We need the beam that props up the middle of a glass lathe's two guide rods. It is welded between the bed's front and rear beams, whose facing sides are 370 mm apart and whose tops are level with its own.

Measure from its front end. The rods cross at 75 and 325 mm, in supports that each take two M6 screws 42 mm apart. Each rod presses down with up to 150 N.

A burner bracket bolts to the right side with two M5 screws, at 99 and 141 mm, 30 mm below the top. The burner's body begins 23 mm right of the beam's centreline. A later second burner needs one M6 thread in the top at 255 mm and one in the right side at 268 mm, 12 mm below the top.

The frame is painted after welding. We build 20 a year.

The load is small. Two rods at 150 N bend the beam with about 10 N m, which is 2 MPa in a 50 × 30 × 3 mm tube standing on edge. Height matters more: the burner's screws sit 30 mm down the side, and 50 mm leaves metal below them. The 30 mm width keeps the side 8 mm clear of the burner.

S235 tube is sawn to 370 mm and drilled, then welded in. A 3 mm wall gives an M6 screw only three turns of thread, so all eight fixings are countersunk steel rivet nuts: six M6 and two M5. They sit flush, so supports and bracket lie flat, and they go in after painting, which keeps their threads clean.

Welding closes both ends. The hot air leaves through the eight fixing holes, which are still open then. The 4 mm hole in the underside is a drain, for wash water before painting and condensation later.

CAD program (build123d, mm):

```python
"""Centre beam.

The origin is at the beam's middle, with x to the right, y to the rear and z up: its front end is at y = -185 and its top at z = 25.
The constants below are places on the lathe, whose y = 0 lies 200 behind the beam's front end and whose z = 0 is the floor.
"""

from collections import namedtuple
from build123d import *

TOP = 700  # top of the bed above the floor
FRONT = -230
REAR = 200
BEAM_W, BEAM_H = 30, 50
TUBE_WALL, TUBE_R = 3, 4  # wall of all frame tubes
SPARE_BOLTS_Y, SPARE_BOLT_Z = (55, 68), 688  # two screws in the top and the side of the centre beam, for a second burner
VENT = 4  # hole in the underside of each closed tube, here a drain
BEAM_Z, BED_Y, BED_DEPTH = TOP - BEAM_H / 2, (FRONT + REAR) / 2, REAR - FRONT
ROD_Y = 125
Support = namedtuple("Support", "bore centre width thick high tower foot pitch bolt pinch")
SK20 = Support(20, 31, 60, 20, 51, 30, 10, 42, 6, 5)  # standard shaft support SK20
BURNER_Y = -80
BURNER_Z = 690
BURNER_BOLTS = [(20, -21), (20, 21)]
PITCH = {3: 0.5, 4: 0.7, 5: 0.8, 6: 1, 8: 1.25, 10: 1.5, 12: 1.75}
RivetNut = namedtuple("RivetNut", "hole head length thread neck")
RIVET_NUT = {5: RivetNut(7, 9, 9.8, 5.5, 5.6), 6: RivetNut(9, 11, 11.2, 6.5, 7.2)}  # countersunk, flush in the frame's tubes
BREAK = 0.3  # chamfer on the sawn and laser-cut edges that a hand meets
X = Vector(1, 0, 0)
Z = Vector(0, 0, 1)
ON = (Align.CENTER, Align.CENTER, Align.MIN)


def aim(at, z_dir, x_dir=None):
    """A place whose z points along z_dir."""
    return Plane(origin=at, z_dir=z_dir, x_dir=x_dir).location


Drilled = namedtuple("Drilled", "at along d depth kind", defaults=["drill"])  # kinds: drill, ream, tap, fine tap, blind tap, blind ream, rivet nut


def drill(holes):
    """Cuts holes. Under a blind thread the core hole runs on three pitches."""
    for hole in holes:
        with Locations(aim(hole.at, hole.along)):
            Cylinder(hole.d / 2, hole.depth, align=ON, mode=Mode.SUBTRACT)
            if hole.kind == "blind tap":
                Cylinder((hole.d - PITCH[hole.d]) / 2, hole.depth + 3 * PITCH[hole.d], align=ON, mode=Mode.SUBTRACT)
            if hole.kind == "rivet nut":
                nut = RIVET_NUT[hole.d]
                Cylinder(nut.hole / 2, hole.depth, align=ON, mode=Mode.SUBTRACT)
                Cone(nut.head / 2, nut.hole / 2, (nut.head - nut.hole) / 2, align=ON, mode=Mode.SUBTRACT)
            if hole.kind == "blind ream":
                Cylinder(hole.d / 2 - 0.12, hole.depth + 2, align=ON, mode=Mode.SUBTRACT)


Bar = namedtuple("Bar", "axis length w h wall holes open_ends", defaults=[False])  # w lies along the next axis, h along the one after; open ends have their edges broken


def on_top(x, y, d, high=BEAM_H):
    return Drilled((x, y, high / 2), -Z, d, TUBE_WALL, "rivet nut")


def vent(at, along):
    return Drilled(at, along, VENT, TUBE_WALL)


def support_holes(x):
    return [on_top(x, y + side * SK20.pitch / 2 - BED_Y, SK20.bolt) for y in (-ROD_Y, ROD_Y) for side in (-1, 1)]


UNDERSIDE = vent((0, 0, -BEAM_H / 2), Z)
SPARE_BOLTS = [on_top(0, SPARE_BOLTS_Y[0] - BED_Y, 6), Drilled((BEAM_W / 2, SPARE_BOLTS_Y[1] - BED_Y, SPARE_BOLT_Z - BEAM_Z), -X, 6, TUBE_WALL, "rivet nut")]
CENTRE_BEAM = Bar("Y", BED_DEPTH - 2 * BEAM_W, BEAM_H, BEAM_W, TUBE_WALL, [
    UNDERSIDE, *support_holes(0), *SPARE_BOLTS, *[Drilled((BEAM_W / 2, BURNER_Y + y - BED_Y, BURNER_Z - down - BEAM_Z), -X, 5, TUBE_WALL, "rivet nut") for down, y in BURNER_BOLTS]])
bar = CENTRE_BEAM

across = {"X": Plane.YZ, "Y": Plane.ZX, "Z": Plane.XY}[bar.axis]
with BuildPart() as piece:
    with BuildSketch(across):
        if bar.wall:
            RectangleRounded(bar.w, bar.h, TUBE_R)
            RectangleRounded(bar.w - 2 * bar.wall, bar.h - 2 * bar.wall, TUBE_R - bar.wall, mode=Mode.SUBTRACT)
        else:
            Rectangle(bar.w, bar.h)
    extrude(amount=bar.length / 2, both=True)
    if bar.open_ends:
        chamfer(piece.faces().filter_by(across).edges(), BREAK)
    drill(bar.holes)

result = piece.part
```
